- Holds the guide rail of the motor drive that moves 96 pistons in a pipetting robot.
- Datum: x from the centreline, y rearward from the column's front face, z from the bench.
- Rail: 15 mm wide, 96 long, three M3 screws 40 mm apart. It stands upright at x = 0, z = 410.5 to 506.5, its back at y = -10, parallel to a lead screw at y = -58.
- The plate spans two frame cheeks with inner faces at x = ±74. A motor bridge lies above, z = 507.
- Also carried: an end stop at x = 36, z = 445; a distance sensor behind, at x = -27, z = 348, with holes 14 mm apart in height; a lamp board below, facing down at z = 330, with holes at x = ±38, y = -5.
- Room: head ledges end at y = -11, and a yoke moves behind y = 4.
- Loads: the rail takes up to 1.2 N m of motor torque. If a sensor fails, the drive pushes the stop down with 900 N.
- Make 400 a year.

What matters here is a flat, upright seat for the rail, since a tilted rail would bind against the lead screw. I mill a plain 148 x 174 x 10 mm plate from 6061. The rail seat and its threads are cut in one set-up, and the edge threads follow in a jig.

- **Rail:** two 5 mm pins beside it form a straight edge. The rail is pushed against them before its screws are tightened, so it needs no adjusting.
- **Thickness:** 10 mm fits the room and leaves 2.5 mm each side of the 5 mm dowels in the edges.
- **Joint to the cheeks:** two dowels and two M4 screws a side. At the end stop, 900 N act along the screw's line, 53 mm in front of the plate's middle. Each dowel takes 225 N down and 900 × 53 / (2 × 105) = 227 N fore and aft: together 320 N over 19.6 mm², or 16 MPa.
- **Stop:** an M6 thread through the full 10 mm.
- **Lamp and sensor:** M3 threads in the lower edge and through the plate, so neither needs a bracket.

The part in CadQuery (millimetres):

```python
"""Head plate."""

import cadquery as cq

SIDES = (-1, 1)
THREAD_PITCH = {2: 0.4, 3: 0.5, 4: 0.7, 5: 0.8, 6: 1, 8: 1, 12: 1}  # M8 and M12 are fine threads
DOWEL = 5  # in reamed holes
PRONG_X = 27
CHEEK_X = 74
PLATE_T, BRIDGE_Z, HEAD_PLATE_Z = 10, 507, 333
RAIL_PITCH = 40
DRIVE_RAIL = 96
OVERRUN = 0.5

DRIVE_Z = BRIDGE_Z - OVERRUN - DRIVE_RAIL / 2
FORK_SENSOR_Z = 348  # the distance sensor's height, midway between its holes
LAMP_BOARD_SCREWS = [(s * 38, 0) for s in SIDES]
HEAD_PLATE_SCREWS = [(z, 0) for z in (350, 485)]
FORK_SENSOR_SCREWS = [(-PRONG_X, FORK_SENSOR_Z + s * 7) for s in SIDES]
HEAD_PLATE_PINS = [(z, 0) for z in (365, 470)]
# A rail is pushed against two pins before it is screwed down.
PISTON_RAIL_PINS = [(-(7.5 + DOWEL / 2), DRIVE_Z + s * (DRIVE_RAIL / 2 - 12)) for s in SIDES]
PISTON_RAIL_SCREWS = [(0, DRIVE_Z + k * RAIL_PITCH) for k in (-1, 0, 1)]
PISTON_STOP = (36, 445)


def tap(body, face, points, d, depth):
    """Blind threads, drilled three pitches deeper."""
    pitch = THREAD_PITCH[d]
    return (
        body.copyWorkplane(face).pushPoints(points).hole(d, depth)
        .copyWorkplane(face).pushPoints(points).hole(d - pitch, depth + 3 * pitch)
    )


def dowel(body, face, points):
    """Blind holes for pins that go in 8."""
    drill = (
        cq.Workplane("XZ")
        .polyline([(0, 0), (DOWEL / 2, 0), (DOWEL / 2, -9), (0, -10.5)])
        .close()
        .revolve(360, (0, 0), (0, 1))
        .val()
    )
    return body.copyWorkplane(face).pushPoints(points).cutEach(lambda loc: drill.moved(loc), True)


plate = cq.Workplane("XY", origin=(0, -PLATE_T / 2, HEAD_PLATE_Z)).box(
    2 * CHEEK_X, PLATE_T, BRIDGE_Z - HEAD_PLATE_Z, centered=(True, True, False)
)

# left and right edges, x along the plate's height
for s in SIDES:
    flank = cq.Workplane(cq.Plane((s * CHEEK_X, -PLATE_T / 2, 0), (0, 0, 1), (s, 0, 0)))
    plate = tap(plate, flank, HEAD_PLATE_SCREWS, 4, 10)
    plate = dowel(plate, flank, HEAD_PLATE_PINS)

# lower edge
underside = cq.Workplane(cq.Plane((0, -PLATE_T / 2, HEAD_PLATE_Z), (1, 0, 0), (0, 0, -1)))
plate = tap(plate, underside, LAMP_BOARD_SCREWS, 3, 8)

# through holes from the front
front = cq.Workplane("XZ", origin=(0, -PLATE_T, 0))
plate = (
    plate.copyWorkplane(front).pushPoints(PISTON_RAIL_PINS).hole(DOWEL)
    .copyWorkplane(front).pushPoints(PISTON_RAIL_SCREWS + FORK_SENSOR_SCREWS).hole(3)
    .copyWorkplane(front).pushPoints([PISTON_STOP]).hole(6)
)

result = plate
```
